Each wheel of a sewer carriage hangs on one of these. It joins two gear housings and encloses the drive shaft between them; 480 a year.

Set z = 0 at the upper housing's face; the lower face is at z = 193. The leg slopes down at 33° below level, with x level and +y on its upper side. Both faces are 68 mm square with a 56 mm bore at least 10 mm deep, M6 threads on a 57 mm square, and two 4.1 mm dowel holes: at (29, 14) and (-29, -14) in the upper face, and at (29, -14) and (-29, 14) in the lower. An 18 mm shaft turns on the axis. Its bearings sit in rings of 42.03 mm diameter, 11 mm long, which are pressed in at each end from 7 mm outside the face to 4 mm inside it.

The wheel puts 54 N m of bending and 26 N m of twist on the upper end. The joints must hold 10 m of water. The fitter needs two M6 ports into the inside, reachable from above, for a leak test and a vent. Expect knocks against pipe joints.

Sealing and alignment govern here, since 54 N m is a light load for this size. The part is sawn from square 6061-T6 bar, turned at both ends, then its flanges and slanting faces are milled and it is anodised.

Each end has a 12 mm flange and a spigot 55.94 mm across and 9 mm long, with an O-ring groove. The spigot centres the housing; two dowels take the twist.

Between the flanges stands a 48 mm square on its corner. It is 67.9 mm over the corners, so it just stays within the flanges. Its flat sides face the flange screws and leave them room; turned the other way, a corner would come within 1.4 mm of each head.

The bore is 40 mm, leaving 4 mm of wall and 54,000 / 9,330 mm³ = 5.8 MPa. In the middle it narrows to 34 mm, which gives the M6 ports in the two upper faces 7 mm of thread.

The part in build123d (millimetres):

```python
"""Leg."""

from build123d import *

LEG_REACH = 316  # input axis to wheel axis
LEAD = 0.5  # lead-in and edge chamfer
SPIGOT_PLAY = 0.06
CLEARANCE = {3: 3.4, 4: 4.5, 6: 6.6, 8: 9}
CORD_GROOVE_W = 3
CORD_GROOVE_DEPTH = 1.5
DOWEL_D = 4
DOWEL_HOLE = 7
DOWEL_TIGHT = DOWEL_D - 0.02
FLANGE, FLANGE_T, FLANGE_CORNER = 68, 12, 4
APEX_SEAT, WHEEL_SEAT = 54, 69  # flange faces from the input and the wheel axis
LEG_L = LEG_REACH - APEX_SEAT - WHEEL_SEAT
LEG_SQUARE, LEG_BLEND = 48, 3  # stands on a corner between the flanges
LEG_BORE, LEG_LAND_D, LEG_LAND_Z = 40, 34, 69  # the wall is thicker under the plugs
CARRIER_D = 42
CARRIER_Z = -7
CARRIER_L = 11
SPIGOT_D, SPIGOT_L, SPIGOT_CORD = 56, 9, 4  # the O-ring's middle lies 4 from the flange
BOLT = 6
BOLT_SQUARE = 57
BOLT_SPOTS = [(i * BOLT_SQUARE / 2, j * BOLT_SQUARE / 2) for i, j in ((1, 1), (-1, 1), (-1, -1), (1, -1))]
DOWEL_SPOTS = [(29, 14), (-29, -14)]
PLUG = 6
PLUG_Z = 77
PLUG_WAYS = (45, 135)
CARRIER_END = CARRIER_Z + CARRIER_L
LEG_OUTSIDE = [((SPIGOT_D - SPIGOT_PLAY) / 2, -SPIGOT_L, LEAD), ((SPIGOT_D - SPIGOT_PLAY) / 2, 0)]
LEG_INSIDE = [(CARRIER_D / 2, -SPIGOT_L, LEAD), (CARRIER_D / 2, CARRIER_END), (LEG_BORE / 2, CARRIER_END)]
LEG_LAND = [(LEG_BORE / 2, LEG_LAND_Z), (LEG_LAND_D / 2, LEG_LAND_Z)]
FLIP = Rot(180, 0, 0)
ON_FLOOR = (Align.CENTER, Align.CENTER, Align.MIN)
HANGING = (Align.CENTER, Align.CENTER, Align.MAX)


def outline(points, plane=Plane.XY):
    """A closed outline. A third number at a corner is its chamfer or, if negative, its radius."""
    with BuildSketch(plane) as sketch:
        with BuildLine():
            Polyline(*[p[:2] for p in points], close=True)
        make_face()
        for u, v, size in (p for p in points if len(p) == 3):
            corner = sketch.vertices().sort_by_distance((u, v, 0))[0]
            chamfer(corner, size) if size > 0 else fillet(corner, -size)
    return sketch.sketch


def section(points):
    """Half the section of a turned piece, from (radius, z)."""
    return outline(points, Plane.XZ)


def band(inner_d, outer_d, z0, z1):
    """The section of a plain ring or groove."""
    return section([(inner_d / 2, z0), (outer_d / 2, z0), (outer_d / 2, z1), (inner_d / 2, z1)])


def cord_groove(d, z):
    return band(d - 2 * CORD_GROOVE_DEPTH, d, z - CORD_GROOVE_W / 2, z + CORD_GROOVE_W / 2)


def other_end(points):
    """A profile of the leg or its shaft, at the lower end."""
    return [(p[0], LEG_L - p[1], *p[2:]) for p in reversed(points)]


ENDS = (Location(), Pos(0, 0, LEG_L) * FLIP)  # of a leg: z points into it
PLUG_SPOTS = [Rot(0, 0, way) * Pos(LEG_SQUARE / 2, 0, PLUG_Z) * Rot(0, 90, 0) for way in PLUG_WAYS]

core = CARRIER_D / 2 + 1
with BuildPart() as waist:  # what is milled off one face
    half = LEG_SQUARE / 2
    relief = [(half, FLANGE_T, -LEG_BLEND), (FLANGE, FLANGE_T), (FLANGE, LEG_L - FLANGE_T), (half, LEG_L - FLANGE_T, -LEG_BLEND)]
    extrude(section(relief), FLANGE, both=True)
with BuildPart() as leg:
    with BuildSketch():
        RectangleRounded(FLANGE, FLANGE, FLANGE_CORNER)
        Circle(core, mode=Mode.SUBTRACT)
        with Locations(*BOLT_SPOTS):
            Circle(CLEARANCE[BOLT] / 2, mode=Mode.SUBTRACT)
    extrude(amount=LEG_L)
    for k in range(4):
        add(Rot(0, 0, 45 + 90 * k) * waist.part, mode=Mode.SUBTRACT)
    outside, inside = [*LEG_OUTSIDE, (core, 0)], LEG_INSIDE + LEG_LAND
    revolve(section(outside + other_end(outside) + (inside + other_end(inside))[::-1]), Axis.Z)
    for z in (-SPIGOT_CORD, LEG_L + SPIGOT_CORD):
        revolve(cord_groove(SPIGOT_D, z), Axis.Z, mode=Mode.SUBTRACT)
    with Locations(*[end * Pos(*p) for end in ENDS for p in DOWEL_SPOTS]):
        Cylinder(DOWEL_TIGHT / 2, DOWEL_HOLE, align=ON_FLOOR, mode=Mode.SUBTRACT)
    with Locations(*PLUG_SPOTS):
        Cylinder(PLUG / 2, LEG_SQUARE / 4, align=HANGING, mode=Mode.SUBTRACT)

result = leg.part
```
